When a robot's nose touches something at its docking speed of 0.08 m/s, this part must move in and press a switch. Take the front panel's face, the centreline and the floor as datums. The panel is flat to 195 either side, then turns back 40.3 degrees. Within 130 of the centreline, it and the plate behind it are cut away up to 62. Four sprung pins end 15.5 ahead of the face with M6 threads, at ±143 across, 65 up, and ±42 across, 120 up; together they press out with 23 N. Switch plungers end at the same distance, at ±168, 60 up, and ±96, 116 up. The stroke must end at 10 mm, against the panel. A camera looks out through a 58 mm port 122 up, and the charging dock comes in below, 240 wide and 60 high. Trolleys hit it too. 100 a year.

The part has to be stiff, so that a touch anywhere reaches a switch, and cheap to replace. I fold it from one sheet of 1.52 mm DC01 and coat it black; a moulded bumper would need a tool for 100 pieces.

The front is flat, 29 to 130 high, and lies 17 ahead of the panel. Wings 147 long turn back with the robot's corners and catch slanting hits. Rims folded in along the edges stiffen the sheet. Those on top of the flat front are 7 deep, so they meet the panel after exactly 10 mm and are the stop themselves.

A notch 66 wide, open at the top, clears the camera. Below is a relief for the dock, 252 wide and up to 65 high, with a lip turned in along its edge. The lip is folded square and 7 deep, like the top rims, so the relief is clear up to 65, and the lip meets the panel together with those rims. A lip that ran on 15 past a bend of only 42 degrees would hang down to 53 and strike the 60 high dock by 7 mm. The pins' holes are 6.6; the plungers bear on plain sheet. All outer edges are broken by 0.3.

The model, in build123d:

```python
"""Bumper. x runs across from the centreline, y up from the floor, and z forward from the bumper's outer face, 17 ahead of the panel."""

import math
from build123d import *

SKIN = 1.52
TRAY_T = 1.9
FRAME_T = 3.04
PLATE_T = 4.76
BEND_R = {SKIN: 1.5, TRAY_T: 2, FRAME_T: 4, PLATE_T: 6}
CLEAR = {3: 3.4, 4: 4.5, 5: 5.5, 6: 6.6, 8: 9, 10: 11}  # ISO 273 medium
EDGE_BREAK, OPENING_D = 0.3, 8  # cut edges that a hand meets are broken: outlines, and openings over this size
SKIRT = (366, 279, 195, 424)  # a quarter of the octagon: x and y of the side's corner, then of the end's
PORT_Z = 122
BUMPER_OUT, BUMPER_TRAVEL, BUMPER_Z = 17, 10, (29, 130)
WING_L, WING_TOP_L, WING_TIP_Z, WING_DEPTH = 147, 104, 69, 9
NOTCH_D = 66
RELIEF_X = 126
RELIEF_Z = 65
CHEEK_DEPTH = 13  # the rims beside the relief, which pass under the front panel
BUMPER_PINS = [(-143, 65), (-42, 120), (42, 120), (143, 65)]


def tan(degrees):
    return math.tan(math.radians(degrees))


SIDES, QUARTERS = (1, -1), [(1, -1), (1, 1), (-1, 1), (-1, -1)]


def four(x, y):
    return [(i * x, j * y) for i, j in QUARTERS]


def mirrored(half):
    """An outline from its right half."""
    return [*half, *[(-x, y) for x, y in reversed(half)]]


def turns(octagon):
    """The angles by which the outline turns at the side's corner and at the end's."""
    a, b, c, d = octagon
    end = math.degrees(math.atan2(d - b, a - c))
    return 90 - end, end


def slab(outline, height, place=Pos(), radius=0, mode=Mode.ADD):
    with BuildSketch(Plane(place)) as sketch:
        Polygon(*outline, align=None)
        if radius:
            fillet(sketch.vertices(), radius)
    extrude(sketch.sketch, amount=height, dir=Plane(place).z_dir, mode=mode)


def block(width, length, z0, z1, radius=0, points=((0, 0),), place=Pos(), mode=Mode.ADD):
    for x, y in points:
        slab(four(width / 2, length / 2), z1 - z0, place * Pos(x, y, z0), radius, mode)


def boss(d, z0, z1, points=((0, 0),), place=Pos(), mode=Mode.ADD):
    with BuildSketch(Plane(place * Pos(0, 0, z0))) as sketch:
        with Locations(*points):
            Circle(d / 2)
    extrude(sketch.sketch, amount=z1 - z0, mode=mode)


def holes(d, points=((0, 0),), z0=-10, z1=10, place=Pos()):
    boss(d, z0, z1, points, place, Mode.SUBTRACT)


def windows(width, length, radius, points, place=Pos()):
    block(width, length, -10, 10, radius, points, place, Mode.SUBTRACT)


def setback(angle, t):
    """From the sharp outer corner of a bend to where its radius begins."""
    return (BEND_R[t] + t) * tan(angle / 2)


def flange(place, a, b, angle, t, outline):
    """Bends the sheet under place along a to b, downward if the angle is positive, and adds the leaf that lies to the left.

    outline: a length, or the leaf's corners from b round to a, x from the bend's middle and y from its end. Gives the leaf's place.
    """
    half, pivot = math.dist(a, b) / 2, -t - BEND_R[t] if angle > 0 else BEND_R[t]
    root = place * Pos((a[0] + b[0]) / 2, (a[1] + b[1]) / 2) * Rot(0, 0, math.degrees(math.atan2(b[1] - a[1], b[0] - a[0])))
    with BuildSketch(Plane(root * Pos(0, 0, -t / 2) * Plane.XZ.location)) as section:
        Rectangle(2 * half, t)
    revolve(section.sketch, Axis((root * Pos(0, 0, pivot)).position, Plane(root).x_dir * -angle), abs(angle))
    leaf = root * Pos(0, 0, pivot) * Rot(-angle, 0, 0) * Pos(0, 0, -pivot)
    slab([(-half, 0), (half, 0), *(outline if isinstance(outline, list) else mirrored([(half, outline)]))], -t, leaf)
    return leaf


def bevel(edge, normals):
    """The metal that comes off a square edge; normals: those of its two faces, at its middle."""
    section = Face(Wire.make_polygon([edge @ 0.5, *[edge @ 0.5 - normal * EDGE_BREAK for normal in normals]]))
    return sweep(edge.location_at(0) * edge.location_at(0.5).inverse() * section, edge, mode=Mode.PRIVATE)


def bumper_blank():
    (bottom, top), turn, depth = BUMPER_Z, turns(SKIRT)[1], BUMPER_OUT - BUMPER_TRAVEL
    back, knee = setback(90, SKIN), setback(turn, SKIN)
    half, edge, rim = SKIRT[2] + BUMPER_OUT * tan(turn / 2) - knee, top - back, depth - back
    wing_rim, lip_z = WING_DEPTH - back, RELIEF_Z + back
    mitre = wing_rim * tan(turn / 2)

    def rim_along(place, a, b, cut_a=0, cut_b=0, rim=rim):
        flange(place, a, b, 90, SKIN, [(math.dist(a, b) / 2 - cut_b, rim), (cut_a - math.dist(a, b) / 2, rim)])

    def shortened(a, b):
        way = (Vector(b) - Vector(a)).normalized()
        return [tuple(Vector(a) + way)[:2], tuple(Vector(b) - way)[:2]]

    # A wing's free edges, as heights and distances from its bend: top, slant and tip.
    corners = [(edge, 0), (edge, WING_TOP_L - back), (WING_TIP_Z - 1, WING_L - back - knee), (bottom - 1, WING_L - back - knee)]
    rims = [shortened(a, b) for a, b in zip(corners, corners[1:])]
    with BuildPart() as bumper:
        slab(mirrored([(RELIEF_X - 2, lip_z), (RELIEF_X - 2, lip_z + 2), (RELIEF_X + back, lip_z + 2), (RELIEF_X + back, bottom), (half, bottom), (half, edge)]), -SKIN)
        holes(NOTCH_D, [(0, PORT_Z)])
        windows(NOTCH_D, 20, 0, [(0, PORT_Z + 10)])
        rim_along(Pos(), (RELIEF_X - 2, lip_z), (2 - RELIEF_X, lip_z))  # the lip: square, so that the dock passes under it
        rim_along(Pos(), (NOTCH_D / 2, edge), (half - 1, edge), cut_b=mitre)
        rim_along(Pos(), (1 - half, edge), (-NOTCH_D / 2, edge), cut_a=mitre)
        for i in SIDES:
            rim_along(Pos(), *[(i * (RELIEF_X + back), z) for z in (bottom, lip_z - 10)][::i], rim=CHEEK_DEPTH - back)  # it ends where the lip's blank begins
            edges = [[(i * ((edge + bottom) / 2 - z), out) for z, out in pair][::i] for pair in rims][::i]
            wing = flange(Pos(), *[(i * half, edge), (i * half, bottom)][::i], turn, SKIN, [point for pair in edges for point in pair][::-1])
            for a, b in edges:
                rim_along(wing, a, b, mitre * (a[1] < 2), mitre * (b[1] < 2), wing_rim)
        holes(CLEAR[6], BUMPER_PINS, -2, 2)
    return bumper.part


blank = bumper_blank()
t = SKIN
open_bends = True

with BuildPart() as piece:
    add(blank)
    normals = {}
    for face in piece.faces():
        for edge in face.edges():
            normals.setdefault(edge, []).append(face.normal_at(edge @ 0.5))
    square = {edge for edge, pair in normals.items() if abs(pair[0].dot(pair[-1])) < 0.01}
    leaves = [face for face in piece.faces().filter_by(GeomType.PLANE) if 2 * face.area / face.outer_wire().length > t]
    rims = [wire for leaf in leaves for wire in leaf.wires() if wire.length > math.pi * OPENING_D]
    closed = [edge for rim in rims if square.issuperset(rim.edges()) for edge in rim.edges()]
    bend_ends = [edge for edge in square if open_bends and edge.geom_type == GeomType.CIRCLE and not edge.is_closed]
    folded = square.intersection(bend_ends + [edge for rim in rims for edge in rim.edges()]).difference(closed)  # where a rim runs over bends
    bevels = [bevel(edge, pair) for edge, pair in normals.items() if edge in folded]
    if closed:
        chamfer(closed, EDGE_BREAK)
    if bevels:
        add(bevels, mode=Mode.SUBTRACT)

result = piece.part
```
